A steel worm turns this wheel, which drives the lifting screw of a bed actuator at 111 rpm. Torque is 2.6 N m in normal use and 4.3 N m for seconds. It has to be quiet, and runs packed in grease.

The wheel is 11 mm wide and is put together from two identical pieces that meet in its middle plane. Design that piece; we need 40,000 a year. Our mould slides draw only along the main axes.

- Worm: single start, right hand, module 1.5, 20 degree flanks, 9 mm pitch diameter, 11.9 mm outside, lead 4.78 mm. Its axis is 25 mm from the wheel's, square to it, in the middle plane. The ratio is 27 to 1.
- Hub: steel, 24.09 mm across, with eight round flutes, 2 mm deep and about 2.5 mm in radius.
- Housing: 22.9 mm inside radius at its narrowest round the wheel.

On steel, greased acetal is quiet and slides well, and it can be moulded with finished teeth. At a pitch radius of 20.5 mm they carry 2,600 / 20.5 = 127 N, and 210 N at the peak.

To spread this, tips and roots curve round the worm, at radii of 3 and 6.4 mm about its axis. Each gap is the space that the thread sweeps, with 0.3 mm of backlash and rounded roots. The throat opens toward the middle plane, so this half leaves its core from that side. The teeth lean 9.6 degrees, with the worm's lead, and on a straight draw one flank of each would catch by about 0.16 mm. So the ring of the mould that forms them must run on a bearing, and turn as the half is pushed off along its axis. The wheel is 45 mm across, 0.4 mm clear of the housing.

Eight ribs in the bore fit the hub's flutes. Each half has its own, so the joint carries no torque.

In the joint face a tongue, 1.8 mm wide, runs round one side and a 1.5 mm groove round the other. The 0.3 mm of excess melts in ultrasonic welding, and the halves meet one way only. The tongue is 1.2 mm high, which makes its section 2.0 mm2. The groove's is 2.25, so the melt has room and the halves close. At 1.4 mm high the tongue would have 2.36 mm2, and the melt would hold them about 0.06 mm apart or squeeze out between them. A ring pocket in the outer face evens the walls.

The part in CadQuery (millimetres):

```python
"""Worm wheel."""

import math
import cadquery as cq

MODULE, TEETH, WORM_PITCH_D, CENTRES, PRESSURE_ANGLE, BACKLASH = 1.5, 27, 9, 25, 20, 0.3
LEAD_ANGLE = math.degrees(math.asin(MODULE / WORM_PITCH_D))
WORM_LEAD = math.pi * MODULE / math.cos(math.radians(LEAD_ANGLE))
WHEEL_PITCH_D = TEETH * MODULE / math.cos(math.radians(LEAD_ANGLE))
WHEEL_D, WHEEL_W, WHEEL_WEB, WHEEL_HUB_WALL, POCKET_FLOOR_R, POCKET_MOUTH_R = 45, 11, 3, 2, 15.8, 17.4
SEAM_R, GROOVE_W, GROOVE_DEPTH, GROOVE_ARC, TONGUE_H, TONGUE_ARC, TONGUE_LEAD_IN, WELD_SHEAR = 15.6, 1.5, 1.5, 162, 1.2, 160, 0.4, 0.3
TIP_THROAT_R, ROOT_THROAT_R = WORM_PITCH_D / 2 - MODULE, WORM_PITCH_D / 2 + 1.25 * MODULE  # about the worm's axis
ROOT_FILLET, GAP_LAND = 0.3 * MODULE, 0.5  # each gap runs out straight through the wheel's face, and leaves no feather edge
HUB_D = 24
FLUTES = 8
FLUTE_R = 2.5
FLUTE_DEPTH = 2


def polar(radius, angle):
    return radius * math.cos(math.radians(angle)), radius * math.sin(math.radians(angle))


def half_section(*points):
    """An outline to revolve, from corners (r, z)."""
    return cq.Workplane("XZ").polyline(points).close()


def thread_half_width(r):
    """Half the room that the wheel leaves for the worm's thread, r from the worm's axis: with backlash, and rounded toward the root."""
    angle, corner = math.radians(PRESSURE_ANGLE), ROOT_THROAT_R - ROOT_FILLET
    flank = lambda r: (WORM_LEAD / 2 + BACKLASH) / 2 - (r - WORM_PITCH_D / 2) * math.tan(angle)
    if r < corner + ROOT_FILLET * math.sin(angle):
        return flank(r)
    return flank(corner) - ROOT_FILLET / math.cos(angle) + math.sqrt(max(0, ROOT_FILLET**2 - (r - corner) ** 2))


def gap_section(off):
    """A tooth gap, off from the wheel's middle plane: all that the worm's thread sweeps there as it rolls through the wheel."""
    root = CENTRES - math.sqrt(ROOT_THROAT_R**2 - off**2)

    def reach(radius, turn, side):
        depth, way = CENTRES - radius * math.cos(turn), radius * math.sin(turn)
        thread = WORM_LEAD * math.atan2(off, depth) / math.tau + side * thread_half_width(math.hypot(off, depth))
        return side * (turn + (thread - way) / (WHEEL_PITCH_D / 2))

    def flank(radius, side):
        return polar(radius, side * math.degrees(max(reach(radius, math.acos(root / radius) * k / 100, side) for k in range(-100, 101))))

    radii = [root + (WHEEL_D / 2 + 0.5 - root) * (k / 8) ** 2 for k in range(9)]
    rising, falling = ([flank(r, side) for r in radii] for side in (1, -1))
    parameters = [float(k) for k in range(len(radii))]
    return (
        cq.Workplane("XY", origin=(0, 0, off))
        .spline(rising, parameters=parameters)
        .lineTo(*falling[-1])
        .spline(falling[::-1], parameters=parameters)
        .close()
    )


face, hub = WHEEL_W / 2, HUB_D / 2 + WHEEL_HUB_WALL
tongue, groove = (GROOVE_W + WELD_SHEAR) / 2, GROOVE_W / 2

sections = [gap_section((face - GAP_LAND) * k / 7) for k in range(8)]
gap = cq.Workplane(obj=cq.Solid.makeLoft([s.val() for s in sections])).union(sections[-1].extrude(2 * GAP_LAND))
gaps = cq.Workplane("XY").polarArray(0, 0, 360, TEETH).eachpoint(lambda loc: gap.solids().val().moved(loc))

# Tips and roots curve round the worm, which bears on a line across each tooth
wheel = cq.Workplane("XY").circle(WHEEL_D / 2).extrude(face).rotate((0, 0, 0), (0, 0, 1), 180 / TEETH)
throat = cq.Workplane("XZ").moveTo(CENTRES, 0).circle(TIP_THROAT_R).revolve(360, (0, 0), (0, 1))
wheel = wheel.cut(throat).cut(gaps)

# Bore for the hub's flutes, and a ring pocket that evens the walls
flutes = cq.Workplane("XY").polarArray(HUB_D / 2 + FLUTE_R - FLUTE_DEPTH, 0, 360, FLUTES).circle(FLUTE_R).extrude(face)
bore = (
    cq.Workplane("XY")
    .circle(HUB_D / 2)
    .extrude(face)
    .cut(flutes)
    .edges("|Z")
    .fillet(1)
    .rotate((0, 0, 0), (0, 0, 1), 180 / FLUTES)
)
pocket = (
    half_section((hub, face), (hub + 0.1, WHEEL_WEB), (POCKET_FLOOR_R, WHEEL_WEB), (POCKET_MOUTH_R, face))
    .revolve(360, (0, 0), (0, 1))
    .edges("<Z")
    .edges(cq.selectors.RadiusNthSelector(0))
    .fillet(0.6)
    .edges("<Z")
    .edges(cq.selectors.RadiusNthSelector(-1))
    .fillet(0.8)
)
wheel = wheel.cut(bore).cut(pocket)

# Shear joint for the weld: a tongue round one side and a groove round the other, so that the halves meet one way only
tongue_ring = (
    half_section(
        (SEAM_R - tongue, 0),
        (SEAM_R + tongue, 0),
        (SEAM_R + tongue, TONGUE_LEAD_IN - TONGUE_H),
        (SEAM_R + tongue - TONGUE_LEAD_IN, -TONGUE_H),
        (SEAM_R - tongue + TONGUE_LEAD_IN, -TONGUE_H),
        (SEAM_R - tongue, TONGUE_LEAD_IN - TONGUE_H),
    )
    .revolve(TONGUE_ARC, (0, 0), (0, 1))
    .rotate((0, 0, 0), (0, 0, 1), -90 - TONGUE_ARC / 2)
)
groove_ring = (
    half_section((SEAM_R - groove, 0), (SEAM_R + groove, 0), (SEAM_R + groove, GROOVE_DEPTH), (SEAM_R - groove, GROOVE_DEPTH))
    .revolve(GROOVE_ARC, (0, 0), (0, 1))
    .rotate((0, 0, 0), (0, 0, 1), 90 - GROOVE_ARC / 2)
)

result = wheel.union(tongue_ring).cut(groove_ring)
```
